Inside a robot's wrist, shafts meet at right angles and turn at equal speed. Design the gear for the 30 mm shafts.

Measure from the point where the two axes cross. The mating gear has 22 teeth of module 3, 12 mm wide, with a pressure angle of 22.5°. The shaft has a circlip that ends at 26 mm and a shoulder or bearing ring at 48 mm; the gear fills the space between. Its key is 8 x 5 x 18 mm, centred at 38 mm, and stands 1.9 mm out of the shaft.

The torque is 11 N m for long periods and 26 N m at peak, in both directions, at up to 3,200 rpm. Shims set the backlash to 0.12 mm. The gear runs in oil, in a chamber of 80 mm diameter, and must pass through a 71 mm bore when it is fitted. With three in each robot, 1,200 are needed a year.

Equal speed means equal teeth: 22 of module 3 on a 45° cone, 66 mm in pitch diameter. Over its tips the gear measures 69.7 mm, so the 80 mm chamber clears it, and the 71 mm bore lets it through with about 0.65 mm all round.

At the middle of the teeth the pitch diameter is 57.5 mm, and the peak torque makes 2 x 26,000 / 57.5 = 904 N. With a form factor of 0.35 that bends the teeth at about 82 MPa. What matters more is wear at 3,200 rpm, so I choose 16MnCr5, case hardened.

The blank is turned, then the teeth are milled and the keyway broached. The bore is ground after hardening, as the heat distorts it. It distorts the teeth too, so each gear is then lapped with its mate, and the two stay a pair.

A hub of 42 mm diameter reaches back to 48 mm, so that circlip and shoulder hold the gear without a screw. The keyway is only 2 mm deep, to suit the low key. It leaves 4 mm of hub above it, and the key's side bears about 91 MPa at peak.

The model, in CadQuery:

```python
"""Keyed mitre gear."""

import math
import cadquery as cq

LEAD_IN = 0.5  # chamfer at the hub's back end, outside and in the bore

BORE = 30
KEY_WIDTH = 8
KEY_HUB = 2  # how deep the key lies in the hub

MITRE_MODULE = 3
MITRE_TEETH = 22
MITRE_WIDTH = 12
MITRE_FRONT = 26
MITRE_BACK = 38
MITRE_HUB = 42
MITRE_HUB_END = 48
MITRE_BACKLASH = 0.12

MITRE_CONE = MITRE_MODULE * MITRE_TEETH / math.sqrt(2)
MITRE_ROOT, MITRE_TIP = -3.05, 2.6


def on_cone(distance, height):
    """A point (radius, z) of the gear from its height over the pitch cone at the heel, brought in to a distance from the apex."""
    scale = distance / MITRE_CONE
    return (MITRE_CONE + height) / math.sqrt(2) * scale, (MITRE_CONE - height) / math.sqrt(2) * scale


def mitre_gap():
    """Half a tooth gap at the heel as (height over the pitch cone, half width), from its round root upward."""
    teeth, points = MITRE_TEETH * math.sqrt(2), []
    base = MITRE_CONE * math.cos(math.radians(22.5))
    for height in (-2, -1, 0, 1.5, 3.4):
        radius = MITRE_CONE + height
        roll = [math.acos(min(base / r, 1)) for r in (MITRE_CONE, radius)]
        half = math.pi / (2 * teeth) + MITRE_BACKLASH / 4 / MITRE_CONE - math.tan(roll[0]) + roll[0] + math.tan(roll[1]) - roll[1]
        points.append((radius * math.cos(half) - MITRE_CONE, radius * math.sin(half)))
    return points


def gap_section(distance):
    """The outline of a tooth gap, square to the pitch cone's side at a distance from the apex."""
    scale = distance / MITRE_CONE
    left, right = ([(h * scale, side * w * scale) for h, w in mitre_gap()] for side in (1, -1))
    return (
        cq.Workplane(cq.Plane(origin=(0, 0, 0), xDir=(1, 0, -1), normal=(1, 0, 1)))
        .workplane(offset=distance)
        .spline(left[::-1])
        .threePointArc((MITRE_ROOT * scale, 0), right[0])
        .spline(right[1:], includeCurrent=True)
        .close()
        .val()
    )


toe = MITRE_CONE - MITRE_WIDTH
mitre_blank = [
    (BORE / 2, MITRE_FRONT),
    on_cone(toe, (toe - MITRE_FRONT * math.sqrt(2)) * MITRE_CONE / toe),
    on_cone(toe, MITRE_TIP),
    on_cone(MITRE_CONE, MITRE_TIP),
    on_cone(MITRE_CONE, MITRE_CONE - MITRE_BACK * math.sqrt(2)),
    (MITRE_HUB / 2, MITRE_BACK),
    (MITRE_HUB / 2, MITRE_HUB_END - LEAD_IN),
    (MITRE_HUB / 2 - LEAD_IN, MITRE_HUB_END),
    (BORE / 2 + LEAD_IN, MITRE_HUB_END),
    (BORE / 2, MITRE_HUB_END - LEAD_IN),
]
gear = cq.Workplane("XZ").polyline(mitre_blank).close().revolve(360, (0, 0, 0), (0, 1, 0))

gap = cq.Solid.makeLoft([gap_section(toe - 4), gap_section(MITRE_CONE + 2)], True)
gaps = (
    cq.Workplane("XY")
    .polarArray(0, 180 / MITRE_TEETH, 360, MITRE_TEETH)
    .eachpoint(lambda loc: gap.moved(loc))
)
gear = gear.cut(gaps)

keyway = (
    cq.Workplane("XY", origin=(0, 0, MITRE_FRONT))
    .box(BORE / 2 + KEY_HUB, KEY_WIDTH, MITRE_HUB_END - MITRE_FRONT, centered=(False, True, False))
)

result = gear.cut(keyway)
```
